Holds a drone's upright leg under its arm. Datum: the centre of the socket's flat top, x along the arm.
- Above: two clamps with flat undersides at x = ±22 mm. Their four M3 bolts, on 44 × 29 mm, come down through the socket and end in lock nuts 6.4 mm across corners.
- Below: the leg, a 22.2 mm tube on the centreline, inside a two-part clamp block. The block is 36 mm long in x and 28.5 mm across its backs, with its middle 33.6 mm down. Two M3 bolts run across it at x = ±14.5 mm.
- A hard landing pushes 324 N up the leg, with 50 N sideways at the foot, 307 mm down.
- Outdoor use; 300 a year.

A back with two cheeks is a channel, and one in inch sizes fits: 34.9 mm wide with 3.2 mm walls leaves 28.6 mm inside, and the clamp block takes 28.5 mm of that. That play of under 0.1 mm is not enough by itself: the inside of an extruded channel varies by a few tenths, and a narrow one will not take the block. So the last 10 mm of the cheeks are skimmed to 28.8 mm inside, which takes some 0.1 mm off each in stock of nominal size; the block goes just over 8 mm in. It then slips in and its bolts pull the cheeks tight: even at 29 mm each cheek bends only 0.25 mm, which takes some 170 N. Sawing 6061 channel beats bending or milling from solid at 300 a year.

The back is 52 mm long to take the upper bolts. The cheeks are milled back to 35 mm, because the lock nuts at x = ±22 mm would otherwise foul them; this leaves about 1.3 mm.

The leg's end stands in a round seat, 22.4 mm across and 1.5 mm deep, so the landing goes straight into the back and does not rely on the clamp's grip. The seat also holds the top against side load. From clamp to seat is 31 mm, so 50 N at the foot becomes about 440 N there, some 13 MPa on the seat's wall.

Holes are drilled in a jig, and the part is anodised clear.

CAD program (CadQuery, mm):

```python
"""Leg socket. A channel with its back on z = 0; the cheeks hang down and squeeze a clamp on the leg."""

import cadquery as cq

INCH = 25.4
M3_CLEAR = 3.4
BOLT_SPAN = 29
TIP_SPAN = 44
SOCKET_WIDE, SOCKET_DEEP, SOCKET_WALL = 1.375 * INCH, 1.5 * INCH, INCH / 8
SOCKET_LONG, CHEEK_LONG = 52, 35
SOCKET_SEAT, SOCKET_SEAT_D = 1.5, 22.4  # the leg's end stands in it
SOCKET_MOUTH, SOCKET_MOUTH_DEEP = 28.8, 10  # least width between the cheeks' ends, skimmed so that the clamp slips in
LEG_CLAMP_DOWN = SOCKET_DEEP - 4.5  # from the socket's top


def corners(across_x, across_y, centre=(0, 0)):
    """The four places of a rectangular pattern."""
    return [(centre[0] + sx * across_x / 2, centre[1] + sy * across_y / 2) for sx in (-1, 1) for sy in (-1, 1)]


TIP_HOLES = corners(TIP_SPAN, BOLT_SPAN)

cheeks = (
    cq.Workplane("XY")
    .rarray(1, SOCKET_WIDE - SOCKET_WALL, 1, 2)
    .rect(CHEEK_LONG, SOCKET_WALL)
    .extrude(-SOCKET_DEEP)
)
mouth = cq.Workplane("XY", origin=(0, 0, -SOCKET_DEEP)).rect(SOCKET_LONG, SOCKET_MOUTH).extrude(SOCKET_MOUTH_DEEP)
seat = cq.Workplane("XY", origin=(0, 0, -SOCKET_WALL)).circle(SOCKET_SEAT_D / 2).extrude(SOCKET_SEAT)
clamp_bolts = (
    cq.Workplane("XZ", origin=(0, 0, -LEG_CLAMP_DOWN))
    .pushPoints([(-BOLT_SPAN / 2, 0), (BOLT_SPAN / 2, 0)])
    .circle(M3_CLEAR / 2)
    .extrude(SOCKET_WIDE, both=True)
)

socket = (
    cq.Workplane("XY")
    .rect(SOCKET_LONG, SOCKET_WIDE)
    .extrude(-SOCKET_WALL)
    .union(cheeks)
    .cut(mouth)
    .cut(seat)
    .faces(">Z")
    .workplane(origin=(0, 0, 0))
    .pushPoints(TIP_HOLES)
    .hole(M3_CLEAR)
    .cut(clamp_bolts)
)

result = socket
```
